A telescopic lower leg needs a guide between its tube and its rod. Heights are from the tube's lower end, up positive.

The tube's bore is 25 mm and 58.5 mm deep, and its end is 32 mm across. The rod is 20 mm, aluminium, threaded along its length, with a keyway in front and one behind. Below sits the length nut, which staff turn by hand. Its top face is at -2 mm, with a recess 27 mm wide and 10 mm deep, and two dog points of 3.5 mm reach inward at -7 mm to keep the nut from dropping.

A clamp lever's M6 tip must reach the rod from the front at +10 mm. A 5 x 5 x 32 key, centred at +18 mm behind, must be held so that the rod can't turn.

The nut pushes up with 392 N, and the foot adds 27 N m of side bending. Two per machine, 200 a year.

The rod is a threaded aluminium part that slides under side load, so the guide is phosphor bronze, turned in one piece and glued into the tube.

Side bending asks for length. The bore is 20.06 mm and runs 70 mm: 58 mm inside the tube, a 2 mm flange, and a 10 mm spigot below. The flange is 32 mm across like the tube's end, so the nut's 392 N goes straight into the tube and not into the glue.

The spigot enters the nut's recess and centres it. A groove 3.7 mm wide takes the dog points, so the nut turns freely but stays on.

In front, a 6.6 mm hole lets the lever's tip through. Behind, a window 4.98 mm wide holds the 5 mm key by its sides. The key reaches through the wall into the rod's keyway, so it needs no screw.

CAD program (build123d, mm):

```python
"""Shank liner. z runs up from the knee's axis, so the tube's lower end is at z = -223; the front is toward -Y."""

import math
from collections import namedtuple
from build123d import *

CLEAR = {3: 3.4, 4: 4.5, 5: 5.5, 6: 6.6, 8: 9.0, 10: 11.0, 12: 13.0}
PIN_PRESS = 0.02  # the key's window is this much narrower than the key
EDGE = 0.5  # lead-in on bores, spigots and shaft ends
Turned = namedtuple("Turned", "outside bore grooves", defaults=((), ()))
LINER_D = 27
SPIGOT_L = 10
NUT_GROOVE = (-6.85, -3.15)  # the dog points of two set screws in each length nut run here
KEY = 5
KEY_L = 32
SHANK_KEY_Z = -205
SHANK_BOSS_D = 32
SHANK_NUT_Z = -225
SHANK_LEVER_Z = -213
SHANK_SEAT_D, SHANK_SEAT = 25, (SHANK_NUT_Z + 2, SHANK_NUT_Z + 60)  # a bronze liner guides the rod over 70 at every length, and holds its key and its nut
SHANK_LINER = Turned((SHANK_NUT_Z - SPIGOT_L, (LINER_D - 0.05, SHANK_NUT_Z), (SHANK_BOSS_D, SHANK_SEAT[0]), (SHANK_SEAT_D - 0.05, SHANK_SEAT[1])),
                     (SHANK_NUT_Z - SPIGOT_L, (20.06, SHANK_SEAT[1])), [(24.6, *[SHANK_NUT_Z + z for z in NUT_GROOVE])])
PLANES = {"X": (Plane.YZ, 1), "Y": (Plane.XZ, -1), "Z": (Plane.XY, 1)}  # sketched in (y, z), (x, z) and (x, y)
CUT = Mode.SUBTRACT


def outline(corners):
    """A closed sketch through corners (u, v) or (u, v, radius)."""
    spots, turns = [Vector(*c[:2]) for c in corners], []
    for k, (spot, corner) in enumerate(zip(spots, corners)):
        back, on = (spots[k - 1] - spot).normalized(), (spots[(k + 1) % len(spots)] - spot).normalized()
        radius, half = corner[2] if len(corner) > 2 else 0, math.radians(back.get_angle(on)) / 2
        reach = radius / math.tan(half)
        turns.append((spot + back * reach, spot + (back + on).normalized() * (radius / math.sin(half) - radius), spot + on * reach) if radius else (spot, spot))
    with BuildSketch() as sketch:
        with BuildLine():
            for before, turn in zip(turns[-1:] + turns, turns):
                if (turn[0] - before[-1]).length > 1e-6:
                    Line(before[-1], turn[0])
                if len(turn) == 3:
                    ThreePointArc(*turn)
        make_face()
    return sketch.sketch


def rectangle(u0, u1, v0, v1, radius=0):
    return outline([(u0, v0, radius), (u1, v0, radius), (u1, v1, radius), (u0, v1, radius)])


def oval(wide, high, at=(0, 0)):
    return rectangle(at[0] - wide / 2, at[0] + wide / 2, at[1] - high / 2, at[1] + high / 2, min(wide, high) / 2)


def discs(diameter, spots=((0, 0),)):
    with BuildSketch() as sketch:
        with Locations(*spots):
            Circle(diameter / 2)
    return sketch.sketch


def pad(sketch, axis, start, end, mode=Mode.ADD):
    """Extrudes a sketch along an axis, between two coordinates."""
    plane, sign = PLANES[axis]
    extrude(plane.offset(sign * min(start, end)) * sketch, amount=abs(end - start), dir=plane.z_dir * sign, mode=mode)


def holes(diameter, spots, axis, start, end):
    pad(discs(diameter, spots), axis, start, end, CUT)


def stepped(steps, inside=False, open_end=True):
    """The (r, z) corners of a turned face, with a lead-in on each outer corner."""
    z, radii, corners = steps[0], [d / 2 for d, _ in steps[1:]], []
    way, beyond = (-1, 1000) if inside else (1, 0)
    for k, (diameter, end) in enumerate(steps[1:]):
        r, before, after = diameter / 2, radii[k - 1] if k else beyond, radii[k + 1] if k + 1 < len(radii) else beyond * open_end
        first, last = (min(EDGE, (r - other) * way / 2.5, (end - z) / 3) for other in (before, after))
        corners += [(r - way * first, z), (r, z + first)] if first > 0.1 else [(r, z)]
        corners += [(r, end - last), (r - way * last, end)] if last > 0.1 else [(r, end)]
        z = end
    return corners


def spin(corners, mode=Mode.ADD):
    """Revolves the (r, z) corners of a closed profile about z."""
    revolve(Plane.XZ * outline(corners), Axis.Z, mode=mode)


def turn(piece):
    outside = stepped(piece.outside)
    spin([(0, outside[0][1]), *outside, (0, outside[-1][1])])
    if piece.bore:
        bore = stepped(piece.bore, True, piece.bore[-1][1] == piece.outside[-1][1])
        spin([(0, bore[0][1]), *bore, (0, bore[-1][1])], CUT)
    for diameter, start, end in piece.grooves:
        spin([(diameter / 2, start), (100, start), (100, end), (diameter / 2, end)], CUT)


blank = SHANK_LINER
lever = SHANK_LEVER_Z
key = SHANK_KEY_Z

with BuildPart() as part:
    turn(blank)
    holes(CLEAR[6], [(0, lever)], "Y", -LINER_D, 0)
    pad(oval(KEY - PIN_PRESS, KEY_L + 0.2, (0, key)), "Y", 0, LINER_D, CUT)

result = part.part
```
